Flyers need an arm that works two pushrods from one servo, one each side of the axis. The wire is 1 mm, and they want a choice of hook-up points from 5 to 15 mm out. It goes on a 40-tooth spline, 4.7 mm over the teeth, 4.3 at the roots and 2.4 long, and must stay on by itself while the screw is started. The screw has a 2 mm thread 4 mm long under a 4.4 mm flange, and needs about 3 mm of it in the spline. The servo's tower is 3.0 mm below the top of the spline. The servo can stall at 0.18 N m, which is 12 N at the outermost point.

Acetal is tough, and a wire turns in it without grease, so the horn is moulded in it with the gate at the hub.

The socket is 0.02 under the spline's diameter and 2.1 deep: it pushes on by thumb and holds. Above it, 0.8 mm of floor sits under the screw's flange, which leaves 3.2 mm of thread for the spline. The flange lies in a 4.7 recess. A 7.1 hub leaves about 1.2 of wall round the socket.

Each arm has six 1.2 holes from 5 to 15 mm at a pitch of 2. The arms sit at the outer end of the hub, 3.4 above the tower, so a bent wire clears the case. They taper toward the tip as the moment falls. At the innermost hole, 12 N x 10 mm on a section 4.9 wide and 1.5 thick gives about 20 MPa, well inside what acetal takes.

The model, in CadQuery:

```python
"""Double horn."""

from math import asin, cos, pi, sin
import cadquery as cq

DRAFT = 0.5
ROOT_R = 0.2
LEAD_IN = 0.15
SPLINE_TEETH = 40
SPLINE_D = 4.7
SPLINE_ROOT_D = 4.3
HUB_D, HUB_H, ARM_T, ARM_ROOT_R, HORN_EDGE_R = 7.1, 4, 1.5, 2.8, 0.25
SOCKET_DEPTH, HORN_HOLE_D = 2.1, 2.6
SPLINE_GRIP = 0.02  # the socket is this much under the spline's diameter, so a horn pushes on and stays
HEAD_ROOM_D, HEAD_ROOM_H = 4.7, 1.1
FIRST_HOLE = 5
DOUBLE_ARM = dict(reach=14.9, tip_r=1.8, holes=6, pitch=2, hole_d=1.2)


def polar(radius, angle):
    return radius * cos(angle), radius * sin(angle)


def spline_outline(grow=0):
    """The 40-tooth servo spline."""
    radii = SPLINE_D / 2 + grow, SPLINE_ROOT_D / 2 + grow
    return [polar(radii[k % 2], k * pi / SPLINE_TEETH) for k in range(2 * SPLINE_TEETH)]


def lead_in(d, z, size=LEAD_IN):
    """The cone that chamfers a hole's mouth at height z; the hole runs toward -z."""
    return cq.Workplane(obj=cq.Solid.makeCone(d / 2 + size, d / 2, size, cq.Vector(0, 0, z), cq.Vector(0, 0, -1)))


def horn(arms, reach, tip_r, holes, pitch, hole_d):
    """A horn with its outer face on z = 0 and its hub up."""
    lean = pi / 2 - asin((ARM_ROOT_R - tip_r) / reach)
    (root_x, root_y), (tip_x, tip_y) = polar(ARM_ROOT_R, lean), polar(tip_r, lean)
    arm = (
        cq.Workplane("XY")
        .moveTo(-root_x, root_y)
        .lineTo(-reach - tip_x, tip_y)
        .threePointArc((-reach - tip_r, 0), (-reach - tip_x, -tip_y))
        .lineTo(-root_x, -root_y)
        .close()
        .extrude(ARM_T, taper=DRAFT)
        .faces("<Z or >Z")
        .edges()
        .fillet(HORN_EDGE_R)
    )
    arm = arm.cut(
        cq.Workplane("XY")
        .pushPoints([(-FIRST_HOLE - k * pitch, 0) for k in range(holes)])
        .circle(hole_d / 2)
        .extrude(ARM_T)
    )

    part = cq.Workplane("XY").circle(HUB_D / 2).extrude(HUB_H, taper=DRAFT).edges("%CIRCLE").fillet(HORN_EDGE_R)
    for k in range(arms):
        part = part.union(arm.rotate((0, 0, 0), (0, 0, 1), k * 360 / arms))
    part = (
        part.edges("%CIRCLE")
        .filter(lambda e: abs(e.Center().z - ARM_T) < 0.01 and e.radius() > ARM_ROOT_R)
        .fillet(ROOT_R)
    )

    socket = (
        cq.Workplane("XY", origin=(0, 0, HUB_H))
        .polyline(spline_outline(-SPLINE_GRIP / 2))
        .close()
        .extrude(-SOCKET_DEPTH)
    )
    return (
        part.cut(socket)
        .cut(lead_in(SPLINE_ROOT_D, HUB_H, 2 * LEAD_IN))
        .cut(cq.Workplane("XY").circle(HEAD_ROOM_D / 2).extrude(HEAD_ROOM_H))
        .cut(cq.Workplane("XY").circle(HORN_HOLE_D / 2).extrude(HUB_H))
    )


result = horn(2, **DOUBLE_ARM)
```
